- Closes a clear, unpressurised oil cup and carries its filler plug.
- Datum: the rim's plane and centre. The rim is 41 x 72 mm with 4 mm corners; the cup's inside starts 3 mm in from the edge, but in the corners its wall curves inward round the screws, which stay out of the oil.
- A nitrile gasket, 0.8 mm thick when squeezed, lies between.
- Four M3 x 16 pan-head screws, heads Ø5.6, on 31 x 62 mm. They must reach right through nuts whose far faces are 12.5 mm below the rim.
- The plug goes in at the centre: M18x1.5, 8 mm of thread, under a head 20.5 mm across flats. It is turned by hand.
- Mineral oil inside, coolant mist outside.
- 1,500 a year.

Two lengths settle this lid. The plug wants 8 mm of thread, but a plate that thick would be heavy and slow to cool. I make the plate 4 mm and add a boss below it, Ø24 x 4 mm, which hangs freely inside the cup.

The screws set the other one. Of their 16 mm, 12.5 go to the cup and 0.8 to the gasket, which leaves 2.7 mm under the head. So each hole is counterbored Ø6 by 1.5 mm deep, leaving 2.5 mm, and the screw just comes through its nut. The holes are 3.4 mm.

The lid is injection moulded in clear copolyester, which stands the volume and suits the cup. The outline matches the rim, with 2° of draft upward on the edge and downward on the boss, so the mould parts at the underside. The M18x1.5 thread is formed on a core that unscrews, which saves a tapping operation.

The part in FreeCAD (millimetres):

```python
"""Cup lid. The origin is the centre of the plate's underside, 0.8 mm above the cup's rim; z points up."""

import math

import FreeCAD as App
import Part
from FreeCAD import Vector

EDGE = 0.5
CLEAR = {3: 3.4, 4: 4.5, 5: 5.5, 8: 9}
CUP_DEEP = 41
CUP_WIDE = 72
CUP_R = 4
DRAFT = 1
LUG_INSET = 5
LID_T = 4
LID_BOSS_D = 24
LID_BOSS_H = 4
LID_SEAT = 6
LID_SINK = 1.5
FILLER_THREAD = 18
CORNERS = [(1, 1), (-1, 1), (-1, -1), (1, -1)]
LID_XY = [(i * (CUP_DEEP / 2 - LUG_INSET), j * (CUP_WIDE / 2 - LUG_INSET)) for i, j in CORNERS]
Z = Vector(0, 0, 1)


def cup_plan(inset=0):
    """The cup's outline, drawn in by inset."""
    arcs = []
    for n, (i, j) in enumerate(CORNERS):
        centre = Vector(i * (CUP_DEEP / 2 - CUP_R), j * (CUP_WIDE / 2 - CUP_R), 0)
        arcs.append(Part.makeCircle(CUP_R - inset, centre, Z, 90 * n, 90 * (n + 1)))
    edges = []
    for n, arc in enumerate(arcs):
        following = arcs[(n + 1) % 4]
        edges.append(arc)
        edges.append(Part.makeLine(arc.valueAt(arc.LastParameter),
                                   following.valueAt(following.FirstParameter)))
    return Part.Wire(edges)


slope = math.tan(math.radians(2 * DRAFT))

top = cup_plan(LID_T * slope).translated(Z * LID_T)
lid = Part.makeLoft([cup_plan(), top], True, True)
lid = lid.makeChamfer(EDGE, [e for e in lid.Edges if e.BoundBox.ZMin > LID_T - 0.01])

boss = Part.makeCone(LID_BOSS_D / 2, LID_BOSS_D / 2 - LID_BOSS_H * slope, LID_BOSS_H, Vector(0, 0, 0), -Z)
lid = lid.fuse(boss).removeSplitter()

holes = [Part.makeCylinder(FILLER_THREAD / 2, LID_T + LID_BOSS_H + 2, Vector(0, 0, -LID_BOSS_H - 1))]
for x, y in LID_XY:
    holes.append(Part.makeCylinder(CLEAR[3] / 2, LID_T + 2, Vector(x, y, -1)))
    holes.append(Part.makeCylinder(LID_SEAT / 2, LID_SINK + 1, Vector(x, y, LID_T - LID_SINK)))
lid = lid.cut(holes)

result = lid.removeSplitter()
Part.show(result)
```
